The first segment of an artificial finger turns on a knuckle and carries the outer segment 28 mm further on. Seen from the side, take the knuckle as 0, y toward the palm and z along the finger. At (0, 0) and (0, 28) the segment straddles tongues 5 mm wide, on bronze bushes 4 mm across with collars 4.6 × 0.4 mm. A 2.5 mm pin at y 5.36, z 4.50 carries a 2 mm thick drive link, which pulls with up to 400 N. A second link, also 2 mm thick, crosses the middle from (-3, 4.5) to (4.4, 30.4). The knuckle turns from -5° to 85°. At -5° this part must stop against a fixed pin, 2.5 mm thick and 8 mm long, at (-3, 4.5). A plastic cover leaves 10 mm of width inside. The whole hand must be light. 400 a year.

Two links and two tongues need the middle, so the frame is a pair of cheeks with as little as possible between them. They are 2.2 mm thick and 5.2 mm apart, which leaves 0.1 mm beside each tongue. A web on the back, 1.2 mm thick and 9 mm long, joins them where neither tongue reaches and stays behind the crossing link.

I mill it from 7075-T6. The pull of 400 N puts 200 / (2.2 × 2.5) = 36 MPa on each hole of the drive pin, and 1.4 mm of metal remains round it. Bent sheet would be cheaper, but its pivots would be hard to keep in line. Here all of them are bored from one side in one set-up.

Shallow seats sink the bushes' collars flush. Behind the knuckle each cheek has a round notch of 1.3 mm radius, which meets the fixed pin's ends at -5°, so the open stop needs no extra piece.

The model, in OpenSCAD:

```openscad
// Finger frame.

$fn = 96;
eps = 0.01;

length = 28;
FINGER_RANGE = [-5, 85];
GAP = 5.2;
CHEEKS = 9.6;
BUSH_SEAT = 4;
BUSH_COLLAR = [4.6, 0.4];
PIN_SEAT = 2.49;
ANCHOR = [-3, 4.5];
CRANK_R = 7;
CRANK_ANGLE = 40;
FRAME_BACK = -4.7;
FRAME_FRONT = 4.4;
WEB_FACE = -3.5;
WEB_FROM = 13.5;
WEB_SHORT = 5.5;

function polar(radius, angle, centre = [0, 0]) = centre + radius * [cos(angle), sin(angle)];

CRANK = polar(CRANK_R, CRANK_ANGLE);

// The direction from a circle's centre to its tangent point, on the line from circle a to circle b.
function tangent(a, b) =
    atan2(b.y - a.y, b.x - a.x) - acos((a.z - b.z) / norm([b.x - a.x, b.y - a.y]));

// Anticlockwise round a corner, clockwise round a hollow.
function sweep(angle, r) = angle - 360 * floor(angle / 360) - (r < 0 ? 360 : 0);

// The outline round circles [x, y, r], taken anticlockwise; a negative r is a hollow.
module belt(circles) {
    n = len(circles);
    polygon([
        for (k = [0 : n - 1])
            let (c = circles[k],
                 start = tangent(circles[(k + n - 1) % n], c),
                 turn = sweep(tangent(c, circles[(k + 1) % n]) - start, c.z),
                 steps = ceil(abs(turn) * $fn / 360))
            for (i = [0 : steps]) polar(c.z, start + turn * i / steps, [c.x, c.y])
    ]);
}

module panel(x0, x1, y0, y1, r) {
    belt([[x0 + r, y0 + r, r], [x1 - r, y0 + r, r], [x1 - r, y1 - r, r], [x0 + r, y1 - r, r]]);
}

// A sketch in y and z, extruded from start to end.
module along_x(start, end) {
    translate([start, 0, 0]) rotate([90, 0, 90]) linear_extrude(end - start) children();
}

// A sketch in x and z, extruded width wide about the middle.
module along_y(width) {
    rotate([90, 0, 0]) linear_extrude(width, center = true) children();
}

OPEN_STOP_R = 1.3;
OPEN_STOP_AT = polar(norm(ANCHOR), atan2(ANCHOR.y, ANCHOR.x) + FINGER_RANGE[0] + 0.5);

module frame_outline(length) {
    belt([
        [0, 0, 4],
        [CRANK.x, CRANK.y, 2.7],
        [FRAME_FRONT + 3, 12, -3],
        [FRAME_FRONT - 3, length - 9, 3],
        [0, length, 3],
        [FRAME_BACK + 3, length - 6, 3],
        [FRAME_BACK + 1.5, 7.8, 1.5],
        [OPEN_STOP_AT.x, OPEN_STOP_AT.y, -OPEN_STOP_R]
    ]);
}

// The two open ends, in x and z; the web stands between them.
module frame_gaps(length) {
    for (z = [[-6.5, WEB_FROM], [length - WEB_SHORT, length + 5.5]])
        panel(-GAP / 2, GAP / 2, z[0], z[1], 2.1);
}

COLLAR_SEAT = BUSH_COLLAR[0] + 0.2;
COLLAR_FLOOR = CHEEKS / 2 - BUSH_COLLAR[1];
COLLAR_SPANS = [[-CHEEKS / 2 - eps, -COLLAR_FLOOR], [COLLAR_FLOOR, CHEEKS / 2 + eps]];

module frame() {
    difference() {
        along_x(-CHEEKS / 2, CHEEKS / 2) frame_outline(length);

        translate([-GAP / 2, WEB_FACE, -10]) cube([GAP, 12 - WEB_FACE, length + 20]);
        along_y(20) frame_gaps(length);

        along_x(-CHEEKS / 2 - eps, CHEEKS / 2 + eps) {
            for (z = [0, length]) translate([0, z]) circle(d = BUSH_SEAT);
            translate(CRANK) circle(d = PIN_SEAT);
        }
        for (z = [0, length], span = COLLAR_SPANS)
            along_x(span[0], span[1]) translate([0, z]) circle(d = COLLAR_SEAT);
    }
}

frame();
```
